A robot's forearm has a 50 mm round opening between the prongs of its fork, through which a long key reaches eight screws during assembly; afterwards it must be closed against dust and fingers. With the opening's centre as origin, two M3 threads, 9 mm deep, lie at (-20, 24) and (20, -24) mm, the prongs' inner faces stand at -29.5 and 29.5 mm along the first axis, and the wrist turns past 13 mm in front of the face. There is no load, the lid is opened only for service, and 40 a year are needed.

Nothing loads this lid, so a flat sheet is enough. It is laser-cut from 1.5 mm aluminium 5052 and painted with the arm.

It measures 52 mm between the prongs, which covers the 50 mm opening and leaves 3.5 mm to each prong. The other way it is 58 mm long, so that both screw holes lie well inside the edge. The corners have a 5 mm radius.

Two 3.4 mm holes on a diagonal take M3 button screws. One screw at each of two opposite corners holds a stiff little plate flat. With the heads on, it stands about 3.2 mm proud of the face, and the wrist passes almost 10 mm away.

CAD program (CadQuery, mm):

```python
"""Crotch plate. Closes the opening through which the J4 screws are driven."""

import cadquery as cq

CROTCH_SCREWS = [(-20, 24), (20, -24)]
CLEAR = {2.5: 2.9, 3: 3.4, 4: 4.5, 5: 5.5, 6: 6.6, 8: 9, 10: 11}

result = (
    cq.Workplane("XY")
    .rect(52, 58)
    .extrude(1.5)
    .edges("|Z")
    .fillet(5)
    .faces(">Z")
    .workplane(origin=(0, 0, 1.5))
    .pushPoints(CROTCH_SCREWS)
    .hole(CLEAR[3])
)
```
